A NEMA 17 stepper (42.3 mm square, 0.22 kg) drives a belt in a bench instrument and needs a mount; we build 600 a year. Measure from the point on the steel floor below the shaft, in the plane of the motor's face. The shaft is 26 mm up and points to the rear. The motor has a 22 mm pilot and four M3 threads on a 31 mm square. Its pulley, 16 mm across the flanges, is centred 15 mm behind the face, and the belt leaves it sideways, parallel to the face, with up to 40 N of drive pull besides its tension. The floor offers two M4 threads, 21 mm behind the face and 13 mm to either side. A lid closes the space 50 mm above the floor. The screws must be reachable from above with motor and pulley in place.

The belt pulls sideways, parallel to the motor's face and 15 mm behind it. An upright sheet is stiff in that direction, but the pull also twists the angle: 40 N put 40 x 15 = 600 N mm into the upright and, 26 mm up, 40 x 26 = 1040 N mm into the foot. In a section of 44 x 1.9 mm that is about 11 and 20 N/mm² of shear, and the belt's tension adds to it in proportion. 5052-H32 yields in shear near 110 N/mm², so a plain angle is enough, with no side gussets. I cut it from 1.9 mm 5052 by laser and fold it once, with an inside radius equal to the sheet.

The foot runs 27 mm to the rear, under the pulley. The belt's line then lies above the foot, between the upright and the two floor screws, and does not overhang it. At 13 mm to either side the screws clear the 16 mm pulley, so a key reaches them from above.

The upright is 44 mm wide, which backs the whole motor face, and 48 mm high, which leaves 2 mm under the lid. A 22.3 mm hole centres the pilot. The four screw holes are 3.4 mm.

CAD program (CadQuery, mm):

```python
"""Motor bracket. NEMA 17 face."""

import cadquery as cq

BOTH = (-1, 1)
ALU = 1.9
CLEAR = {2.5: 2.9, 3: 3.4, 4: 4.5}
FLOOR_Z = 9
MOTOR_HOLES = 31
MOTOR_PILOT = 22
X_BELT_Z = 35
BRACKET_FOOT = 27
MOTOR_BRACKET = (44, 48)
BRACKET_SCREWS = [(-21, s * 13) for s in BOTH]  # beside the belt, where a key reaches them

(width, height), bend = MOTOR_BRACKET, 2 * ALU

angle = (
    cq.Workplane("XZ")
    .moveTo(-BRACKET_FOOT, 0)
    .lineTo(-bend, 0)
    .tangentArcPoint((0, bend), relative=False)
    .lineTo(0, height)
    .lineTo(-ALU, height)
    .lineTo(-ALU, bend)
    .tangentArcPoint((-bend, ALU), relative=False)
    .lineTo(-BRACKET_FOOT, ALU)
    .close()
    .extrude(width / 2, both=True)
)
angle = angle.edges("|Z and <X").fillet(2)
angle = angle.edges("|X and >Z").fillet(3)

foot_holes = (
    cq.Workplane("XY")
    .pushPoints(BRACKET_SCREWS)
    .circle(CLEAR[4] / 2)
    .extrude(ALU)
)

motor_face = cq.Workplane("YZ", origin=(0, 0, X_BELT_Z - FLOOR_Z))
pilot = motor_face.circle((MOTOR_PILOT + 0.3) / 2).extrude(-ALU)
upright_holes = (
    cq.Workplane("YZ", origin=(0, 0, X_BELT_Z - FLOOR_Z))
    .rarray(MOTOR_HOLES, MOTOR_HOLES, 2, 2)
    .circle(CLEAR[3] / 2)
    .extrude(-ALU)
)

result = angle.cut(foot_holes).cut(pilot).cut(upright_holes)
```
